- Houses a satellite receiver with compass on top of a drone's mast, under a dome.
- Datum: the mast's top face, z up. The mast is 24 mm across, with M3 threads at x ±8 and a 6 mm wire hole in the middle.
- Receiver: a disc 62 mm across and 14.3 high, lying flat, its lead coming out below. It must lift out through the top.
- Dome: 76 mm across, with a spigot of 69.4 mm that reaches 2 mm down into the cup.
- Receiver and dome are both bonded to the cup with soft silicone, which is cut for a repair.
- The housing itself must be non-magnetic and let radio through.
- Wind, sun and rotor wash; no real load beyond a 35 g receiver.
- Make 50 a year.

Radio and compass rule out a metal shell. At 50 a year a mould isn't worth making, so the cup is printed in PA12 powder, which needs no supports under the inward rim, and is then painted.

The floor is 3 mm thick, enough to sink the heads of two M3 countersunk screws below the receiver. They lie right under the compass, where steel could upset its heading, so they are titanium. The parts list has to name the metal, because steel screws fit just as well. A 6 mm hole continues the mast's wire passage. From a 74 mm foot the wall, about 2 mm thick, flares to 96 mm and turns in to a 70 mm mouth. The 62 mm receiver passes through it, and the dome's spigot fits with 0.3 mm all round.

The height is 21 mm. The receiver's top is then at 17.3 mm and the spigot's end at 19, so the dome never presses on it.

The model, in build123d:

```python
"""Antenna cup."""

from build123d import *

PLATE = 3
CLEAR = {2: 2.4, 3: 3.4, 4: 4.5, 8: 8.5}
MAST_BORE = 6
MAST_SCREW_X = 8  # titanium screws: the compass lies right above them
CUP_D = 96
CUP_FOOT_D = 74
CUP_H = 21
CUP_MOUTH = 70
SHELL = 2


def both(points):
    """The points, each followed by its mirror image in x."""
    return [(side * p[0], *p[1:]) for p in points for side in (1, -1)]


def section(points):
    """Half a section, as (radius, z) corners, ready to revolve about z."""
    return Face(Wire.make_polygon([(r, 0, z) for r, z in points]))


def level(z, up=1):
    return Plane((0, 0, z), (1, 0, 0), (0, 0, up))


foot, rim = CUP_FOOT_D / 2, CUP_D / 2
with BuildPart() as cup:
    revolve(section([(MAST_BORE / 2, 0), (foot, 0), (rim, CUP_H - 7), (rim, CUP_H - 3), (rim - 3, CUP_H), (CUP_MOUTH / 2, CUP_H), (CUP_MOUTH / 2, CUP_H - SHELL),
                     (rim - 4, CUP_H - SHELL), (rim - SHELL, CUP_H - 6), (foot, PLATE), (MAST_BORE / 2, PLATE)]), Axis.Z)
    with Locations(level(PLATE)), Locations(*both([(MAST_SCREW_X, 0)])):
        CounterSinkHole(CLEAR[3] / 2, 3.45, PLATE, 90)

result = cup.part
```
